Drive wheel body for a 13.5 kg robotic mower. Datum: the wheel's middle plane, outward positive.

- Hub: a 22 mm hexagon from -29.5 to -9.5, then a 16 mm pilot to -3.5. A 24 mm washer stops on the pilot's end under an M12 nut.
- Torque 10 N m when the wheel jams; 66 N of weight.
- A soft tread is moulded round it: inner diameter 226 mm, width 36 mm.
- A trim cap lies on the outer face at +14. Five 2.9 x 9.5 mm screws on a 62 mm radius hold it from behind and need 6.5 mm in the cap. Its gate leaves a stub under one of five tips, 102 to 105 mm from the axis.
- A centre cap's fingers hook behind the washer's edge. They need a free ring from 21 to 30 mm across, down to -5.2.
- The nut must not crush the wheel as it ages.
- Wet grass and sun. 30,000 a year.

PP is tough when wet, and a TPE tread bonds to it in the mould. Plain PP turns brittle in the sun, so the grade must be UV-stabilised and coloured with carbon black. The wheel is a 4 mm web with a 4 mm rim, open toward the mower, and ten ribs on that side join hub and rim.

Torque goes through a hexagonal socket that covers 15 mm of the hub. At 10 N m the pressure peaks at about 8 MPa near the corners, which PP bears. The pilot only centres the wheel. The plastic between hexagon and washer is 6 mm thick, as long as the pilot, so the nut tightens on steel.

The washer rests on a ring 21 mm across that stands 2 mm above the floor of a 36 mm well. This leaves the space behind its edge for the fingers. The five screw holes are sunk until 3 mm of web remains, which leaves 6.5 mm of screw for the cap. Five pockets 0.8 mm deep clear the gate's stub, whichever way the cap is turned.

The model, in CadQuery:

```python
"""Wheel. Open toward the chassis, where it has its ribs; z points outward."""

import math
import cadquery as cq

DRAFT = 1
SMALL_CLEAR = 3.2
SMALL_BOSS = 6.2
LEAD_IN = 0.5
WHEEL_W = 36
RIM_R, WHEEL_WALL, WHEEL_FACE, WHEEL_RIBS = 113, 4, 14, 10
WHEEL_WELL, WHEEL_FLOOR, WHEEL_SOCKET = 36, (-9.5, -5.5), -24.5
WASHER_SEAT, WASHER_Z, CAP_SCREW_Z = 21, -3.5, 11
SPOKES = 5
CAP_SCREW_R = 62
GATE_POCKET = (101.5, 105.5, -3, 3, 1), 0.8  # in the wheel, under each tip of the cap, one of which has its gate: outline and depth
HUB_AF = 22
HUB_PILOT = 16


def slope(degrees):
    return math.tan(math.radians(degrees))


def hexagon(af0, af1, z0, z1):
    """A hexagonal prism, af0 across flats at z0 and af1 at z1."""
    corners = math.cos(math.radians(30))
    return (
        cq.Workplane("XY", origin=(0, 0, z0))
        .polygon(6, af0 / corners)
        .workplane(offset=z1 - z0)
        .polygon(6, af1 / corners)
        .loft(ruled=True)
    )


def turned(tool, k, count, start=0):
    return tool.rotate((0, 0, 0), (0, 0, 1), start + 360 / count * k)


half, web, well, (under, floor) = WHEEL_W / 2, WHEEL_FACE - WHEEL_WALL, WHEEL_WELL / 2, WHEEL_FLOOR
inner = RIM_R - WHEEL_WALL
outline = [
    (HUB_PILOT / 2 + 0.05, under + LEAD_IN),
    (HUB_PILOT / 2 + LEAD_IN, under),
    (well + 2.6, under),
    (well + 2.9, web),
    (inner - 0.2, web),
    (inner + 0.2, -half),
    (RIM_R + 0.2, -half),
    (RIM_R - 0.2, half),
    (inner, half),
    (inner - 0.3, WHEEL_FACE),
    (well, WHEEL_FACE),
    (well - 0.3, floor),
    (WASHER_SEAT / 2 + 0.1, floor),
    (WASHER_SEAT / 2, WASHER_Z),
    (HUB_PILOT / 2 + 0.05, WASHER_Z),
]
profile = cq.Sketch().polygon(outline + outline[:1])
for x, z, r in [
    (well + 2.9, web, 1.5),
    (inner - 0.2, web, 1.5),
    (inner - 0.3, WHEEL_FACE, 1),
    (well - 0.3, floor, 1),
]:
    profile = profile.reset().vertices(cq.selectors.NearestToPointSelector((x, z, 0))).fillet(r)
wheel = cq.Workplane("XZ").placeSketch(profile.reset()).revolve(360, (0, 0, 0), (0, 1, 0))

# hex socket
hub_af = HUB_AF + 2 * 3.4
hub = hexagon(hub_af, hub_af + 2 * (under - WHEEL_SOCKET) * slope(0.6), WHEEL_SOCKET, under)
bore_af, mouth = HUB_AF + 0.06, WHEEL_SOCKET - 1
hub = hub.cut(hexagon(bore_af + 2 * (under - mouth) * slope(0.5), bore_af, mouth, under))
wheel = wheel.union(hub)

# ribs, thicker toward the web
edge, root = under + 0.5, web + 1
length, grow = inner - well, 2 * (root - edge) * slope(0.6)
rib = (
    cq.Workplane("XY", origin=((well + inner) / 2 + 1.5, 0, edge))
    .rect(length, 2)
    .workplane(offset=root - edge)
    .rect(length + grow, 2 + grow)
    .loft(ruled=True)
)
for k in range(WHEEL_RIBS):
    wheel = wheel.union(turned(rib, k, WHEEL_RIBS, 180 / WHEEL_RIBS))

# cap screws
screw = cq.Workplane("XY", origin=(CAP_SCREW_R, 0, 0)).circle(SMALL_CLEAR / 2).extrude(half)
depth = CAP_SCREW_Z - (web - 1)
seat = cq.Workplane(
    obj=cq.Solid.makeCone(
        SMALL_BOSS / 2 + depth * slope(DRAFT), SMALL_BOSS / 2, depth, cq.Vector(CAP_SCREW_R, 0, web - 1)
    )
)
for k in range(SPOKES):
    wheel = wheel.cut(turned(screw, k, SPOKES)).cut(turned(seat, k, SPOKES))

# gate pockets
(x0, x1, y0, y1, r), depth = GATE_POCKET
inset = depth * slope(10)
bottom = cq.Sketch().rect(x1 - x0 - 2 * inset, y1 - y0 - 2 * inset).vertices().fillet(r - inset).reset()
top = cq.Sketch().rect(x1 - x0, y1 - y0).vertices().fillet(r).reset()
pocket = (
    cq.Workplane("XY", origin=((x0 + x1) / 2, (y0 + y1) / 2, WHEEL_FACE - depth))
    .placeSketch(bottom, top.moved(cq.Location(cq.Vector(0, 0, depth))))
    .loft(ruled=True)
)
for k in range(SPOKES):
    wheel = wheel.cut(turned(pocket, k, SPOKES, 180 / SPOKES))

result = wheel
```
